We need a fin for a small aircraft; it bears the rudder and an all-moving tailplane. It stands 0.8 m behind the balance point, so grams matter. Datum: rudder hinge line at the fin's foot; y aft, z up, mm.

- Foot: the tail cone's top is an oval from y -219 to -10, 27 wide, with a glued spigot 6 high, 1 inside it (3 at the nose).
- Rudder: 3 mm pins at z 11 and 185, ±25°.
- Tailplane: two ears, 11 apart, on a 3 mm pin at y -52, z 226, in bushes 4.5 across. Its pushrod runs 18 behind the pin. Its trailing edge moves from 15° down to 45° up.
- Two servos inside, 24 x 10 x 15, removable: shafts at y -60, z 85 (rudder) and y -52, z 30 (tailplane).

Loads: 18 N down in flight and about 75 N in landing, both on the tailplane's pin; 12 N sideways at z 100. Make 60 a year.

The loads are small for so deep a body: 12 N x 0.10 m is 1.2 N m at the foot, or 44 N in each flank across 27 mm. Mass decides, so the fin is a hollow shell with 0.9 walls, 2.7 at the nose. Sintered PA12 allows that, with servo posts and ribs grown inside and no mould.

Material is added only where loads enter. Under the tailplane's pin the fin's top is 5 thick over a length of 9 and leads the landing load into both flanks; below it a 1.2 web ties them together. The lug on top is 10.6 wide, so each ear has 0.2 of play, and its seat is reamed to 4.47 to grip the bushes. The rudder's lugs are 6 thick, backed by 1.2 ribs and reamed to 3.03.

The servos go in through an opening of 60 x 82 in the port flank. A ledge 6 wide round it takes a screwed cover. The tailplane servo's screws are turned from behind, through two 6 mm holes that the rudder covers, so the rudder comes off first. A hole in the top lets the tailplane's pushrod through. The outside is filled and painted.

CAD program (FreeCAD, mm):

```python
"""Fin, drawn in the aircraft's coordinates: the brief's datum lies at y 1382, z 130, and FIN_FOOT is 16 below it, in the tail cone.

The result is turned to stand along its leading edge: its origin is that edge at FIN_FOOT, and its z axis runs up the edge.
"""

import math
import FreeCAD as App
import Part
from FreeCAD import Vector

PLAY = 0.2  # between sintered faces that slide
REAMED = 0.03  # a reamed hole is so much wider than the pin that turns in it
PILOT, PILOT_DEPTH = 1.7, 7  # for tapping screws 2.2
SERVO_BACK = 6
SERVO_FORE = 18
SERVO_H = 15
LUG_L, LUG_T = 6, 1.5
LUG_AT = (-SERVO_BACK - LUG_L / 2 - 0.5, SERVO_FORE + LUG_L / 2 + 0.5)
ARM = 18
ARM_LIFT = 1
SHORT_ROD = 60
FIN_FOOT = 114
FIN_SEAM = 130
FIN_TOP = 347
FIN_NOSE_Y, FIN_HALF, FIN_END_HALF = (1152, 1314), (14, 9), (9.5, 6.5)  # at the foot and at the top
FIN_WALL = 0.9
RUDDER_Y = 1382
RUDDER_Z = (118, 338)
RUDDER_LUGS = (141, 315)
PIVOT_Y = 1330
PIVOT_Z = 356
EAR_IN = 5.5
PITCH_SERVO_X, PITCH_SERVO_Z, RUDDER_ARM_Z, FIN_SEAT_X, FIN_LEDGE = 6, 160, 216, 12.5, 6
FIN_HATCH = (1288, 1360, 138, 232)  # y from, to; z from, to


def between(pair, share):
    return pair[0] + (pair[1] - pair[0]) * share


def facing(at, way, x=None):
    """A place whose z axis points that way."""
    way = Vector(way)
    if x is None:
        turn = App.Rotation(Vector(0, 0, 1), way)
    else:
        turn = App.Rotation(x, way.cross(x), way, "ZXY")
    return App.Placement(Vector(at), turn)


def block(x0, x1, y0, y1, z0, z1, on=App.Placement()):
    corner = Vector(min(x0, x1), min(y0, y1), min(z0, z1))
    box = Part.makeBox(abs(x1 - x0), abs(y1 - y0), abs(z1 - z0), corner)
    return box.transformed(on.toMatrix())


def boss(place, d, z0, z1):
    """A cylinder about that place's z axis, to add or to cut."""
    cylinder = Part.makeCylinder(d / 2, abs(z1 - z0), Vector(0, 0, min(z0, z1)))
    return cylinder.transformed(place.toMatrix())


def in_frame(frame, piece):
    """The piece about that frame's own axes."""
    return piece.transformed(frame.inverse().toMatrix())


def fin_share(z):
    return (z - FIN_FOOT) / (FIN_TOP - FIN_FOOT)


def fin_body(z0, z1, inset=0):
    """An elliptical nose and flanks that close in toward the rudder."""
    sections = []
    for z in (z0, z1):
        nose, half, end_half = (between(pair, fin_share(z)) for pair in (FIN_NOSE_Y, FIN_HALF, FIN_END_HALF))
        end = RUDDER_Y - end_half - 1
        widest = between((nose, end), 0.55)
        left, right = Vector(inset - half, widest, z), Vector(half - inset, widest, z)
        end_right, end_left = Vector(end_half - inset, end - inset, z), Vector(inset - end_half, end - inset, z)
        ellipse = Part.Ellipse(Vector(0, 2 * widest - nose - 3 * inset, z), left, Vector(0, widest, z))
        sections.append(Part.Wire([
            ellipse.toShape(math.pi / 2, 3 * math.pi / 2),
            Part.LineSegment(right, end_right).toShape(),
            Part.LineSegment(end_right, end_left).toShape(),
            Part.LineSegment(end_left, left).toShape(),
        ]))
    return Part.makeLoft(sections, True, True)


FIN = facing((0, FIN_NOSE_Y[0], FIN_FOOT), (0, FIN_NOSE_Y[1] - FIN_NOSE_Y[0], FIN_TOP - FIN_FOOT), Vector(1, 0, 0))
AFT, ACROSS, UP = Vector(0, 1, 0), Vector(1, 0, 0), Vector(0, 0, 1)


def across(x, y, z):
    """A place whose z axis points along x; its own x is y, its own y is z."""
    return facing((x, y, z), ACROSS, AFT)


RUDDER_SERVO = facing((0, RUDDER_Y - SHORT_ROD, RUDDER_ARM_Z - ARM_LIFT), UP, -ACROSS)
PITCH_SERVO = facing((PITCH_SERVO_X, PIVOT_Y, PITCH_SERVO_Z), ACROSS, AFT)
FIN_SCREWS = [(y, z) for y in (FIN_HATCH[0] + FIN_LEDGE / 2, FIN_HATCH[1] - FIN_LEDGE / 2) for z in (FIN_HATCH[2] + FIN_LEDGE / 2, FIN_HATCH[3] - FIN_LEDGE / 2)]


def lug_seats(servo, side):
    """Where the screws bear on a servo's two lugs, on that flat side of it."""
    return [servo * facing((side * LUG_T / 2, y, -SERVO_H / 2), (side, 0, 0)) for y in LUG_AT]


def servo_posts(servo, side, height):
    return [
        block(-side * LUG_T / 2, -side * height, end, y + math.copysign(3, y), -SERVO_H / 2 - 3.5, -SERVO_H / 2 + 3.5, servo)
        for end, y in zip((-SERVO_BACK - PLAY, SERVO_FORE + PLAY), LUG_AT)
    ]


def pilots(seats, under=0):
    return [boss(seat, PILOT, 0, -under - PILOT_DEPTH) for seat in seats]


PIVOT = across(0, PIVOT_Y, PIVOT_Z)
BUSH_SEAT = 4.47
LUG_R = 4.5
RUDDER_PIN_D = 3
RUDDER_LUG_T = 6

y0, y1, z0, z1 = FIN_HATCH

# the hollow, less all that stands in it
solid_parts = [block(FIN_SEAT_X - 3.6, 50, y0, y1, z0, z1)]
for y, z in FIN_SCREWS:
    solid_parts.append(boss(across(FIN_SEAT_X, y, z), 5.6, -PILOT_DEPTH - 1, 0))
solid_parts += servo_posts(RUDDER_SERVO, -1, 15)
solid_parts += servo_posts(PITCH_SERVO, 1, LUG_T / 2 + PILOT_DEPTH + 1)
for y in LUG_AT:
    solid_parts.append(block(-20, -3, PIVOT_Y - PILOT_DEPTH - 1, PIVOT_Y - 2, PITCH_SERVO_Z + y - 2.5, PITCH_SERVO_Z + y + 2.5))
solid_parts.append(block(-50, 50, PIVOT_Y - 0.6, PIVOT_Y + 0.6, z1 + 24, FIN_TOP - 8))  # shear web
solid_parts.append(block(-50, 50, PIVOT_Y - LUG_R, PIVOT_Y + LUG_R, FIN_TOP - 5, FIN_TOP))
for z in RUDDER_LUGS:
    solid_parts.append(block(-50, 50, RUDDER_Y - 24, RUDDER_Y, z - 0.6, z + 0.6))
room = fin_body(FIN_SEAM - 1, FIN_TOP - 1.5, FIN_WALL).cut(solid_parts)

seat = block(FIN_SEAT_X - 4, FIN_SEAT_X, y0, y1, z0, z1)
seat = seat.makeFillet(FIN_LEDGE / 2, [e for e in seat.Edges if e.BoundBox.XLength > 1])
part = fin_body(FIN_SEAM, FIN_TOP).fuse(seat).removeSplitter()
part = part.cut(block(FIN_SEAT_X, 50, y0 - PLAY, y1 + PLAY, z0 - PLAY, z1 + PLAY))
part = part.fuse(block(PLAY - EAR_IN, EAR_IN - PLAY, PIVOT_Y - LUG_R, PIVOT_Y + LUG_R, FIN_TOP - 1, PIVOT_Z))
part = part.fuse(boss(PIVOT, 2 * LUG_R, PLAY - EAR_IN, EAR_IN - PLAY))
for z in RUDDER_LUGS:
    part = part.fuse(block(-3.5, 3.5, RUDDER_Y - 12, RUDDER_Y, z - RUDDER_LUG_T / 2, z + RUDDER_LUG_T / 2))
    part = part.fuse(boss(App.Placement(Vector(0, RUDDER_Y, z), App.Rotation()), 7, -RUDDER_LUG_T / 2, RUDDER_LUG_T / 2))
part = part.removeSplitter().cut(room)

cuts = [block(FIN_SEAT_X - 5, 50, y0 + FIN_LEDGE, y1 - FIN_LEDGE, z0 + FIN_LEDGE, z1 - FIN_LEDGE)]
cuts += pilots(across(FIN_SEAT_X, y, z) for y, z in FIN_SCREWS)
cuts += pilots([*lug_seats(RUDDER_SERVO, -1), *lug_seats(PITCH_SERVO, 1)], LUG_T - 1)
for place in lug_seats(PITCH_SERVO, 1):
    cuts.append(boss(place, 6, 30, 50))  # for the screwdriver
cuts.append(boss(PIVOT, BUSH_SEAT, -EAR_IN, EAR_IN))
cuts.append(block(-5.5, 5.5, PIVOT_Y + 9, PIVOT_Y + ARM + 4, FIN_TOP - 3, FIN_TOP))
cuts.append(boss(App.Placement(Vector(0, RUDDER_Y, 0), App.Rotation()), RUDDER_PIN_D + REAMED, *RUDDER_Z))
part = part.cut(cuts).removeSplitter()

result = in_frame(FIN, part)
Part.show(result)
```
